- The moving rod of an electric linear actuator in an underwater arm; stroke 66 mm. Datum: the axis of the pin at its outer end.
- Pin end: takes a pressed-in plain bush, 16 × 18 × 14 mm, square to the rod. The neighbours leave 14.4 mm along the pin.
- Drive end: a bronze lead nut screws in by its M12 × 1 shank, 18 mm long. The nut's shoulder lies 93 mm from the datum.
- An 8 mm lead screw passes through the nut. With the rod fully in, its tip is 12 mm from the datum.
- The rod slides through a seal for 14 mm and a plastic guide of 14.1 mm bore. With the rod fully in, the guide's outer face is 12 mm from the datum, and the seal lies 19 to 24 mm from it.
- Load: 4,540 N of pull at the pin, at 300 m depth.
- Sea water outside, grease and air inside.
- 60 a year.

The rod must slide through a seal in sea water and swallow the lead screw as it draws in. I turn it from 316 bar and grind the 14 mm seal track.

The rod enters its seal drive end first. The 0.3 mm chamfer there leaves 13.4 mm, and the seal's free lip is 13 mm wide, so the bare edge can cut it. The thin wall has no room for a longer chamfer, so I have the rod fitted with an acetal bullet screwed into its M12 × 1 thread, 14 mm wide at the rod and tapering to 12 over 5 mm. The bullet's rim is hollowed to cover the chamfer, so that the lip finds no groove between the two. Once through the seal, the bullet is unscrewed from the drive end, and the nut takes its place.

An 8.5 mm bore clears the screw and ends 11.5 mm from the pin's axis, which leaves 2.5 mm of metal before the bush's hole. It must end flat, as drawn: the point of a 118° drill is 2.6 mm long, and would break through and let in the sea. So I stop that drill 3 mm short and finish with a flat-ended one. The M12 × 1 thread for the nut leaves the thinnest wall, 1 mm: 4,540 N / 40.8 mm² = 111 MPa, against a yield of 205.

The outer end swells to a 26 mm rounded head, milled flat on both sides to 14 mm. That is the bush's length and also the rod's diameter, so the flats run out on the shank. The eye is reamed to 18 mm. Its two sides have 94 mm² between them and bear 48 MPa.

CAD program (CadQuery, mm):

```python
"""Actuator rod. Drawn fully in; the lead screw runs up inside it.
z = 0 is the pin at the actuator's other end, and +z points outward; the brief's datum lies at z = CLOSED."""

import cadquery as cq

EDGE = 0.4  # lead-in on turned edges and reamed seats
EYE = 26
EYE_WIDTH = 14
BUSH_D = 18
CLOSED = 208
ROD_D = 14
GEARHEAD_FACE = 87
MOTOR_PLATE = 7
THRUST_RACE = 5.75
THRUST_COLLAR = 3
THRUST_Z, THRUST_PAIR = GEARHEAD_FACE + MOTOR_PLATE, 2 * THRUST_RACE + THRUST_COLLAR
NUT_HEAD = 6
NUT_THREAD = 20
NUT_Z = THRUST_Z + THRUST_PAIR + 0.5
SCREW_TIP = 196


def flats(body, half, z0, z1):
    """Mills both sides of a turned piece down to half, from z0 to z1."""
    cutters = (
        cq.Workplane("XY", origin=(0, 0, z0))
        .pushPoints([(0, -half - 40), (0, half + 40)])
        .box(200, 80, z1 - z0, centered=(True, True, False))
    )
    return body.cut(cutters)


def nut_socket(z, end):
    """Section points, toward -z, of a bore for the screw's tip up to end, and the M12 x 1 thread for a lead nut whose head lies at z."""
    thread = z + NUT_THREAD
    return [(0, end), (4.25, end), (4.25, thread + 2.5), (5.5, thread + 2.5), (5.5, thread), (6, thread), (6, z)]


r, eye, back = ROD_D / 2, EYE / 2, NUT_Z + NUT_HEAD

# enters its seal behind a bullet screwed into the M12 x 1 thread
rod = (
    cq.Workplane("XZ")
    .polyline(
        nut_socket(back, SCREW_TIP + 0.5)
        + [
            (r - 0.3, back),
            (r, back + 0.3),
            (r, CLOSED - 11),
            (eye, CLOSED - 7),
            (eye, CLOSED + 0.1),
        ]
    )
    .tangentArcPoint((0.1, CLOSED + eye), relative=False)
    .lineTo(0, CLOSED + eye)
    .close()
    .revolve(360, (0, 0, 0), (0, 1, 0))
)
rod = flats(rod, EYE_WIDTH / 2, CLOSED - 11, CLOSED + eye)
rod = (
    rod.copyWorkplane(cq.Workplane("ZX", origin=(0, EYE_WIDTH / 2, CLOSED)))
    .pushPoints([(0, 0)])
    .cskHole(BUSH_D, BUSH_D + 2 * EDGE, 90)
)

result = rod
```
